A screw dropped from the chamber would wreck a pump rotor that turns at 48,000 rpm. Guard the inlet so that a 4 mm ball cannot pass, yet let the gas through: we estimate 295 L/s of nitrogen for the open pump, and 230 must remain.

The guard lies on a ledge in the steel inlet, 41 mm above the rotor. The throat above the ledge is 100 mm in bore, the opening inside the ledge 96 mm. A ring of 1.6 mm wire, 98.4 mm across inside, keeps the guard down. It sits in a groove that runs from 0.3 to 2.3 mm above the ledge.

The guard carries its own weight and whatever drops on it, with the pump upright or on its side. Users take it out to clean it. It meets vacuum, nitrogen, argon and hydrogen, and is baked at 120 °C. Plan for 1,000 a year.

Whatever stops the ball also stops some gas, so the metal between the holes is kept thin. The holes are hexagons, 2.8 mm across flats and 3.2 mm across corners, with webs of 0.4 mm. That opens (2.8/3.2)² = 77% of the mesh; round 2.8 mm holes at the same pitch would open 69%. I estimate 258 L/s behind it, still to be tested.

It is laser-cut from 0.5 mm stainless 304, which stands these gases and the bake without a coating. Sheet and wire together take 2.1 mm, so the wire still fits under the groove's upper edge at 2.3 mm.

The disc is 99.8 mm across. This leaves 0.1 mm all round to lift it out, while the wire laps its edge by 0.7 mm. The holes stop about 2 mm short of the edge, so that a closed rim lies on the ledge and under the wire.

The part in CadQuery (millimetres):

```python
"""Inlet screen."""

from math import cos, hypot, pi, sin
import cadquery as cq

THROAT = 100
PLAY = 0.1
SCREEN_T = 0.5
MESH_PITCH = 3.2
MESH_WEB = 0.4


def mesh_holes():
    rows = range(-round(THROAT / MESH_PITCH), round(THROAT / MESH_PITCH))
    places = [(MESH_PITCH * (i + j % 2 / 2), MESH_PITCH * sin(pi / 3) * j) for j in rows for i in rows]
    return [at for at in places if hypot(*at) < THROAT / 2 - MESH_PITCH]


screen = (
    cq.Sketch()
    .circle(THROAT / 2 - PLAY)
    .push(mesh_holes())
    .regularPolygon((MESH_PITCH - MESH_WEB) / 2 / cos(pi / 6), 6, mode="s")
    .reset()
)

result = cq.Workplane("XY").placeSketch(screen).extrude(SCREEN_T)
```
